In a drone's camera gimbal this arm hangs from the pan motor and carries the roll motor. Datum: centre of the 120 mm camera ball; y aft, z up, mm.

- Pan motor: axis vertical through the datum, lower face at z = 76, three M2.5 on a 20 circle, one forward.
- Roll motor: axis along y, rear face at y = 89, same screws, one downward.
- A 13.9 mm spigot, 1 high, centres the pan motor; a 13.9 mm bush, 2 deep in the arm, centres the roll motor. Both shafts are hollow. A 2.6 cable runs from one to the other, and a 1.4 branch leaves it on the way for the roll motor.
- Pan must stop just past 170° each way, on a fixed 3 mm stud 24 from the pan axis, 20° to the right of straight ahead, whose tip is at z = 86.
- Roll must stop just past 40°, against a yoke bar 26 high with its back at y = 69.

Ball and yoke weigh 0.56 kg; landings reach 5 g. Rain; 60 a year.

Weight at 5 g is 27 N, and it acts 92 mm ahead of the rear limb's middle, so the limb bends with 2.5 N m. I use a bar 26 mm wide and 6 mm thick. At its weakest section, across the motor's centre hole and screws, 9.8 mm of width remains: 2,500 / 59 = 42 MPa, far below the limit of 6061-T6. The camera wants stiffness more than strength.

The bar is milled in one piece as a bent L, with a slanted knee and 20 mm inner radii. It passes 10 mm above the ball. Both ends are round about 14 mm holes that centre the motors.

A groove 5 mm wide and 4 mm deep along the outside takes the cable and its branch side by side, shielded by the bar. Three press-fit holes hold 3 mm stop pins: one 24 mm from the pan axis, which ends pan at 172.8°, and two 25 mm above the roll axis, which end roll at 42.2°.

The model, in FreeCAD:

```python
"""Pan arm, drawn lying down: the origin is the datum, x runs aft and y runs up."""

import math
import FreeCAD as App
import Part
from FreeCAD import Vector

CLEAR = {2: 2.4, 2.5: 2.9, 3: 3.4, 4: 4.5}  # clearance holes
PRESS = 0.02
DOWEL_D = 3
PAN_STOP_R = 24
PAN_STOP_ANGLE = 20
ROLL_STOP = (6, 25)
SERVO_H = 20
SERVO_PCD = 20
BAR_T, BAR_W, BAR_BEND, BAR_HOLE, RACE_W, RACE_DEPTH = 6, 26, 20, 14, 5, 4  # cable race
YOKE_BACK = 63
PAN_UNDER, PAN_KNEE = 70, (35, 54)
PAN_BACK = YOKE_BACK + BAR_T + SERVO_H
SIDES = (1, -1)


def sin(degrees):
    return math.sin(math.radians(degrees))


def cos(degrees):
    return math.cos(math.radians(degrees))


def polar(r, bearing, side=0):
    """The point r out along a bearing and side to its left."""
    return (r * cos(bearing) - side * sin(bearing), r * sin(bearing) + side * cos(bearing))


PAN_STOP = polar(PAN_STOP_R, 90 - PAN_STOP_ANGLE)  # beside the cable race; the stud stands opposite
SERVO_SCREWS = [polar(SERVO_PCD / 2, 60 + 120 * k) for k in range(3)]  # the cable leaves along +x, between two of them


def fillet_polyline(points, radius):
    """The edges of an open polyline with its corners rounded."""
    edges = []
    start = points[0]
    for a, p, b in zip(points, points[1:], points[2:]):
        u = (a - p).normalize()
        v = (b - p).normalize()
        half = u.getAngle(v) / 2
        setback = radius / math.tan(half)
        middle = p + (u + v).normalize() * (radius / math.sin(half) - radius)
        edges.append(Part.LineSegment(start, p + u * setback).toShape())
        edges.append(Part.Arc(p + u * setback, middle, p + v * setback).toShape())
        start = p + v * setback
    edges.append(Part.LineSegment(start, points[-1]).toShape())
    return edges


def bar_band(inner, start, end):
    """The strip between start and end outside a bar's inner face, in plan; inner runs anticlockwise about the ball."""
    points = [Vector(x, y, 0) for x, y in inner]
    normals = [Vector(b.y - a.y, a.x - b.x, 0).normalize() for a, b in zip(points, points[1:])]
    lines = []
    for away in (start, end):
        line = [p + (m + n) * (away / (1 + m.dot(n))) for p, m, n in zip(points, normals[:1] + normals, normals + normals[-1:])]
        lines.append(line)
    near, far = lines
    edges = fillet_polyline(near, BAR_BEND + start)
    edges.append(Part.LineSegment(near[-1], far[-1]).toShape())
    edges += fillet_polyline(far[::-1], BAR_BEND + end)
    edges.append(Part.LineSegment(far[0], near[0]).toShape())
    return Part.Face(Part.Wire(edges))


PAN_LINE = [(PAN_BACK, -BAR_W / 2), (PAN_BACK, PAN_KNEE[0]), (PAN_KNEE[1], PAN_UNDER), (-BAR_W / 2, PAN_UNDER)]
SIDE_HUB = App.Placement(Vector(0, 0, 0), App.Rotation(Vector(0, 1, 0), Vector(0, 0, 1), Vector(1, 0, 0), "ZXY"))
BACK_HUB = App.Placement(Vector(0, 0, 0), App.Rotation(Vector(1, 0, 0), Vector(0, 0, -1), Vector(0, 1, 0), "ZXY"))


def hub_holes(reach):
    holes = [Part.makeCylinder(BAR_HOLE / 2, reach)]
    for x, y in SERVO_SCREWS:
        holes.append(Part.makeCylinder(CLEAR[2.5] / 2, reach, Vector(x, y, 0)))
    return holes


def round_end(reach):
    """What is cut off a bar's end to leave it round about a hub."""
    r = BAR_W / 2
    outline = Part.makePolygon([
        Vector(0, r, 0),
        Vector(0, BAR_W, 0),
        Vector(-BAR_W, BAR_W, 0),
        Vector(-BAR_W, -BAR_W, 0),
        Vector(0, -BAR_W, 0),
        Vector(0, -r, 0),
    ])
    arc = Part.Arc(Vector(0, -r, 0), Vector(-r, 0, 0), Vector(0, r, 0)).toShape()
    return Part.Face(Part.Wire(outline.Edges + [arc])).extrude(Vector(0, 0, reach))


def gimbal_bar(line, reach):
    """A bar with its cable race along the outside, and a motor hub on +x and on +y."""
    race = bar_band(line, BAR_T - RACE_DEPTH, BAR_T + 1)
    race = race.translated(Vector(0, 0, -RACE_W / 2)).extrude(Vector(0, 0, RACE_W))
    race = race.common(Part.makeBox(2 * reach, 2 * reach, BAR_W, Vector(0, 0, -BAR_W / 2)))
    bar = bar_band(line, 0, BAR_T)
    bar = bar.translated(Vector(0, 0, -BAR_W / 2)).extrude(Vector(0, 0, BAR_W))
    bar = bar.cut(race)
    for hub in (SIDE_HUB, BACK_HUB):
        for hole in hub_holes(reach):
            bar = bar.cut(hole.transformed(hub.toMatrix()))
    return bar


STOP_HOLES = [[(ROLL_STOP[1], side * ROLL_STOP[0]) for side in SIDES], [(PAN_STOP[1], -PAN_STOP[0])]]  # about the roll hub and the pan hub

arm = gimbal_bar(PAN_LINE, PAN_BACK + 2 * BAR_T)
for hub, stops in zip((SIDE_HUB, BACK_HUB), STOP_HOLES):
    reach = PAN_BACK + BAR_T
    arm = arm.cut(round_end(reach).transformed(hub.toMatrix()))
    for x, y in stops:
        hole = Part.makeCylinder((DOWEL_D - PRESS) / 2, reach, Vector(x, y, 0))
        arm = arm.cut(hole.transformed(hub.toMatrix()))

result = arm.removeSplitter()
Part.show(result)
```
